Cables are guided into a console's pivot block through a round hole in its front, which then has to be closed. Please design what closes it.

The block's front face is flat, 140 mm wide with 6 mm rounded edges, and 70 mm high. Measured from its lower edge and its middle, the hole is 18 mm across and 54 mm up. Two M5 threads, 10 mm deep, are 46 mm up and 48 mm either side of the middle. The console's case sits directly on top of the block and must stay removable. A shelf's upturned edge stands 1 mm in front of the face, up to a height of 28 mm.

There is no load. Fingers and splashes have to stay out, and it is in the operator's view, so it should look finished. It comes off whenever a cable is changed. One a machine, 120 a year.

With a flat face behind it and no load, a flat plate will do: 1.5 mm DC01, laser-cut and powder-coated, with no bends.

The threads set its width. At 116 mm it goes 10 mm past each screw and still lies on the flat part of the face, clear of the rounded edges. It is 36 mm high, from 32 to 68 mm up. That covers the hole with 5 mm to spare above, clears the shelf's edge by 4 mm and stops 2 mm below the case, so the plate comes off by itself.

The screws lie 8 mm lower than the hole, so their holes are 4 mm below the plate's middle. They are 5.5 mm, an easy fit for M5, since nothing needs locating. The corners are rounded to 3 mm for the fingers that take it off.

The model, in CadQuery:

```python
"""Mount cover."""

import cadquery as cq

SHEET = 1.5
CLEAR = {3: 3.4, 4: 4.5, 5: 5.5, 6: 6.6, 8: 9, 12: 13.5, 16: 17.5}
MOUNT_COVER, MOUNT_COVER_Z, MOUNT_COVER_SCREWS = (116, 36), 50, 96
BOTH = (-1, 1)


def mount_cover_screws(y):
    return [(s * MOUNT_COVER_SCREWS / 2, y, MOUNT_COVER_Z - 4) for s in BOTH]


cover = (
    cq.Workplane("XY")
    .center(0, MOUNT_COVER_Z)
    .rect(*MOUNT_COVER)
    .extrude(SHEET)
    .edges("|Z")
    .fillet(3)
)
screw_holes = (
    cq.Workplane("XY")
    .pushPoints([(x, z) for x, _, z in mount_cover_screws(0)])
    .circle(CLEAR[5] / 2)
    .extrude(SHEET)
)

result = cover.cut(screw_holes)
```
